Job: a fixed pin on an oven door's hinge. A slotted link slides along it as the door moves, and the slot's end strikes it when the door is fully open.

All distances run outward from the outer face of the hinge plate. The plate is 5 mm steel with a 12.2 mm hole. The link is 5 mm thick and runs from 7 to 12 mm out; its slot is 14.3 mm wide. Nothing else fills the first 7 mm. The link must not come off sideways, nor bind.

Behind the plate lies a 1.5 mm sheet with a 20 mm hole round your part, and then soft insulation that must not be pressed. An outer panel is 28 mm out.

When someone leans on the open door, the link pulls with 1,600 N across the pin. The pin is never taken out. Two to a range, 6,000 a year.

A permanent pin that has to hold a link at a set distance suits a shoulder rivet. It is cold headed from C10C, a soft steel that also lets the tail be upset in assembly, and zinc plated.

The shoulder is 14 mm in diameter, 0.3 mm under the slot's width, and 12.4 mm long. The link's outer face is at 12 mm, so 0.4 mm of play remains. A 20 mm head, 2.5 mm thick, overlaps the slot by almost 3 mm on each side.

The 12 mm spigot fills the plate's hole, and the shoulder seats against the plate. Its tail is upset to 15.5 mm across and 1.5 mm thick, so it stays inside the hole in the sheet behind. At the plate's face the spigot bends under 1,600 × 9.5 = 15,200 N mm, which gives 90 MPa.

The model, in FreeCAD:

```python
"""Guide rivet."""

import FreeCAD as App
import Part
from FreeCAD import Vector

HINGE_T = 5
PIN_D = 14
SPIGOT_D = 12
WASHER = 1
PLAY = 0.4

RIVET_HEAD, UPSET = (20, 2.5), (15.5, 1.5)
SHOULDER = 2 * (WASHER + HINGE_T) + PLAY

# Shoulder rivet: the shoulder seats at z = 0, the spigot is upset behind the plate.
(head, high), (wide, thick) = RIVET_HEAD, UPSET

upset = Part.makeCylinder(wide / 2, thick, Vector(0, 0, -HINGE_T - thick))
spigot = Part.makeCylinder(SPIGOT_D / 2, HINGE_T, Vector(0, 0, -HINGE_T))
shoulder = Part.makeCylinder(PIN_D / 2, SHOULDER)
rivet_head = Part.makeCylinder(head / 2, high, Vector(0, 0, SHOULDER))

result = upset.multiFuse([spigot, shoulder, rivet_head]).removeSplitter()
Part.show(result)
```
